The wire guard behind a generator set's radiator fan comes in two halves, each with four spokes that hold its wires in place. Seen from the fan's axis and the plane of the flat rings, each spoke touches eleven rings of 4 mm wire on their engine side, with radii from 63 to 173 mm in steps of 11 mm, and then four hoops of the same wire on their outside, at a radius of 183 mm and 9, 20, 31 and 42 mm toward the radiator; in one half a belt cage's hoop also lies on the spokes' engine side. The radiator's shroud, 178 mm in radius, begins at 44 mm and widens from 58 mm, a spoke's share of rings and hoops weighs 0.16 kg and can be jolted at 4 g, and 3200 spokes are needed a year.

Rings and hoops meet at a right angle, so one wire with a single bend can hold them all. I use 5 mm S235 wire, which bends on a simple machine and takes resistance welds to every ring and hoop. All eight spokes are the same.

The bend has a radius of 10 mm at the wire's middle. The straight legs then start 4.3 mm outside the largest ring and 3.3 mm before the first hoop, so every weld lies on straight wire. A radius above 13.3 mm would put the first hoop on the curve.

The inner end stops at a radius of 58 mm, 5 mm past the smallest ring's middle. The other leg runs to 57 mm, outside the shroud's mouth with almost 7 mm between them. At the guard's two sides, where the shroud widens just past the leg's end, a little over 3 mm is left.

With the spoke's own 0.03 kg, a 4 g jolt puts 0.19 × 4 × 9.81 = 7.5 N on it. Even if only its inner end held it, about 90 mm away, that is 7.5 × 90 / (π × 5³ / 32) = 55 MPa. The welded guard is painted.

The model, in OpenSCAD:

```openscad
// Guard spoke.

$fn = 96;

eps = 0.01;

GUARD_R = 183;
WIRE_D = 4;
SPOKE_D = 5;
WELD_SET_DOWN = 0.2;
GUARD_RINGS = [for (i = [0 : 10]) 173 - 11 * i];
SPOKE_LIFT = (WIRE_D + SPOKE_D) / 2 - WELD_SET_DOWN;
SPOKE_START = GUARD_RINGS[len(GUARD_RINGS) - 1] - 5;
SPOKE_BEND = 10;
SPOKE_REACH = 57;

outside = GUARD_R + SPOKE_LIFT;

union() {
    // radial leg
    translate([-SPOKE_LIFT, SPOKE_START, 0])
        rotate([-90, 0, 0])
            cylinder(d = SPOKE_D, h = outside - SPOKE_BEND - SPOKE_START + eps);

    // bend
    translate([SPOKE_BEND - SPOKE_LIFT, outside - SPOKE_BEND, 0])
        rotate([0, 0, 90])
            rotate_extrude(angle = 90)
                translate([SPOKE_BEND, 0])
                    circle(d = SPOKE_D);

    // outer leg
    translate([SPOKE_REACH, outside, 0])
        rotate([0, -90, 0])
            cylinder(d = SPOKE_D, h = SPOKE_REACH + SPOKE_LIFT - SPOKE_BEND + eps);
}
```
